- Takes a gearmotor's torque to the sprocket of a conveyor's drive chain, at 58 rpm, either way round.
- Datum: the front face of the drive's base plate, plus toward the gearmotor. Positions in mm.
- Outer bearing: bore 35, from +2.5 to +34.5. It locates the shaft endwise. The plate's hole is 48.
- Gearmotor: hollow shaft, bore 28, key 8 × 7 × 80, from +54 to +174, kept on by a 3 mm washer. It must pull off without disturbing bearings or chain.
- Sprocket: bore 30, key 8 × 7 × 40, from -68.9 to -113.9; chain at -108. It needs a stop on its gearmotor side.
- Inner bearing: bore 30, from -199.2 to -229.2.
- The bearings' balls run at +10.5 and -207.2.
- Load: 114 N m running, 245 N m at starting, when chain and overhung gearmotor put 4.2 kN on the inner bearing.
- Dusty hall; 200 a year.

The shaft is thickest in the middle, at 42 mm, and steps down both ways. The sprocket slides on from one end against its shoulder. The outer bearing and then the gearmotor go on from the other, over 35 and 28 mm. The 42 mm part passes the plate's hole with 3 mm all round and stays as drawn bar.

At starting, 4.2 kN × 99 mm bends the shaft at the chain with about 420 N m. The 30 mm seat keeps about 2290 mm³ beside its keyway, so that is 183 MPa, plus 50 MPa of torsion. S235 would have little left for the notch at the keyway's end, so it is C45.

One circlip holds the outer bearing against its shoulder with 0.1 mm of play. Another holds the gearmotor's washer, so only that one comes off to change the gearmotor. Root radii of 0.8 mm ease the stress at the shoulders.

The ends are turned, the keyways milled, and the shaft, 415 mm long, is blackened.

The model, in CadQuery:

```python
"""Drive shaft. Its origin is the sprocket's shoulder."""

import math
import cadquery as cq

IN = 25.4
GUARD_T = 3
PLATE_T = 12
CIRCLIP = {25: (1.2, 3, 4.4), 28: (1.5, 3.2, 4.7), 35: (1.5, 3.9, 5.6)}  # DIN 471: thickness, back, lug
GROOVE = {25: (23.9, 1.3), 28: (26.6, 1.6), 35: (33, 1.6)}  # its groove: diameter, width
NO_60 = dict(pitch=0.75 * IN, roller=11.91, inner=12.57, plate=2.4, height=17.5, pin=5.94, tooth=11.7, strands=[0])
CHAIN_X = 602
REDUCER_X = 824
HOLLOW_D = 28
HOLLOW_L = 120
BRACKET_IN = 686
PLATE_IN = BRACKET_IN + PLATE_T
PLATE_OUT = PLATE_IN + PLATE_T
SBLF206 = dict(bore=30, pitch=90.5, ear=12, flange=76, blend=12, boss=70, height=22.5, seal=58, ring=40, reach=32.5)  # flange bearing on the bearing plate
SBLF207 = dict(bore=35, pitch=100, ear=13, flange=88, blend=8, boss=79, height=24, seal=67, ring=47, reach=34.5)  # and on the reducer plate
INSERT_FROM = 2.5
SPROCKET_SEAT_D, JOURNAL_D, SHAFT_FIT = SBLF206["bore"], SBLF207["bore"], 0.02  # the sprocket's seat runs on through the inner bearing
SHAFT_FROM, SHAFT_D = 479, 42
JOURNAL_FROM, JOURNAL_PLAY = PLATE_OUT + INSERT_FROM, 0.1  # the outer bearing locates the shaft, between this shoulder and a circlip
HOLLOW_FROM, HOLLOW_TO = REDUCER_X - HOLLOW_L / 2, REDUCER_X + HOLLOW_L / 2
END_PLAY = 0.4
GROOVE_TO = {HOLLOW_D: HOLLOW_TO + END_PLAY + GUARD_T + CIRCLIP[HOLLOW_D][0],  # the outer wall of each circlip's groove
             JOURNAL_D: PLATE_OUT + SBLF207["reach"] + JOURNAL_PLAY + CIRCLIP[JOURNAL_D][0]}
GROOVE_LAND = 5
SHAFT_TO = GROOVE_TO[HOLLOW_D] + GROOVE_LAND
LEAD_IN, ROOT_R = 1, 0.8  # every bore's chamfer clears the radius at its shoulder
CENTRE_D = 6  # 60 degree centres
HUB_L = 45
SHOULDER_X = CHAIN_X - NO_60["tooth"] / 2 + HUB_L  # the hub points outward, so that the shoulder lies away from the chain's pull
KEYS = {19: (6, 6, 3.5, 2.8), 28: (8, 7, 4, 3.3), 30: (8, 7, 4, 3.3)}  # DIN 6885: width, height, depth in shaft, in hub
SPROCKET_KEY_L, REDUCER_KEY_L = 40, 80
KEYWAYS = [(-HUB_L / 2, SPROCKET_SEAT_D, SPROCKET_KEY_L), (REDUCER_X - SHOULDER_X, HOLLOW_D, REDUCER_KEY_L)]  # from the shoulder, seat, length


def shaft_section():
    """Half the drive shaft's section, from the sprocket's shoulder."""
    start, journal_x, reducer_x, end = (x - SHOULDER_X for x in (SHAFT_FROM, JOURNAL_FROM, HOLLOW_FROM, SHAFT_TO))
    sprocket_seat, body, journal, reducer_seat = (
        d / 2 for d in (SPROCKET_SEAT_D - SHAFT_FIT, SHAFT_D, JOURNAL_D - SHAFT_FIT, HOLLOW_D - SHAFT_FIT))
    centre_r = CENTRE_D / 2
    centre_depth = centre_r / math.tan(math.radians(30))
    return (
        cq.Workplane("XY")
        .moveTo(start + centre_depth, 0)
        .lineTo(start, centre_r)
        # sprocket's seat
        .lineTo(start, sprocket_seat - LEAD_IN)
        .lineTo(start + LEAD_IN, sprocket_seat)
        .lineTo(-ROOT_R, sprocket_seat)
        .tangentArcPoint((ROOT_R, ROOT_R))
        # body
        .lineTo(0, body - LEAD_IN / 2)
        .lineTo(LEAD_IN / 2, body)
        .lineTo(journal_x - LEAD_IN / 2, body)
        .lineTo(journal_x, body - LEAD_IN / 2)
        # journal
        .lineTo(journal_x, journal + ROOT_R)
        .tangentArcPoint((ROOT_R, -ROOT_R))
        .lineTo(reducer_x - LEAD_IN, journal)
        .lineTo(reducer_x, journal - LEAD_IN)
        # reducer's seat
        .lineTo(reducer_x, reducer_seat + ROOT_R)
        .tangentArcPoint((ROOT_R, -ROOT_R))
        .lineTo(end - LEAD_IN, reducer_seat)
        .lineTo(end, reducer_seat - LEAD_IN)
        .lineTo(end, centre_r)
        .lineTo(end - centre_depth, 0)
        .close()
    )


result = shaft_section().revolve(360, (0, 0, 0), (1, 0, 0))

for d, wall in GROOVE_TO.items():
    root, width = GROOVE[d]
    groove = cq.Workplane("YZ", origin=(wall - SHOULDER_X - width, 0, 0)).circle(d).circle(root / 2).extrude(width)
    result = result.cut(groove)

for x, d, length in KEYWAYS:
    width, height, depth, _ = KEYS[d]
    keyway = cq.Workplane("XY", origin=(x, 0, d / 2 - depth)).slot2D(length, width).extrude(height)
    result = result.cut(keyway)
```
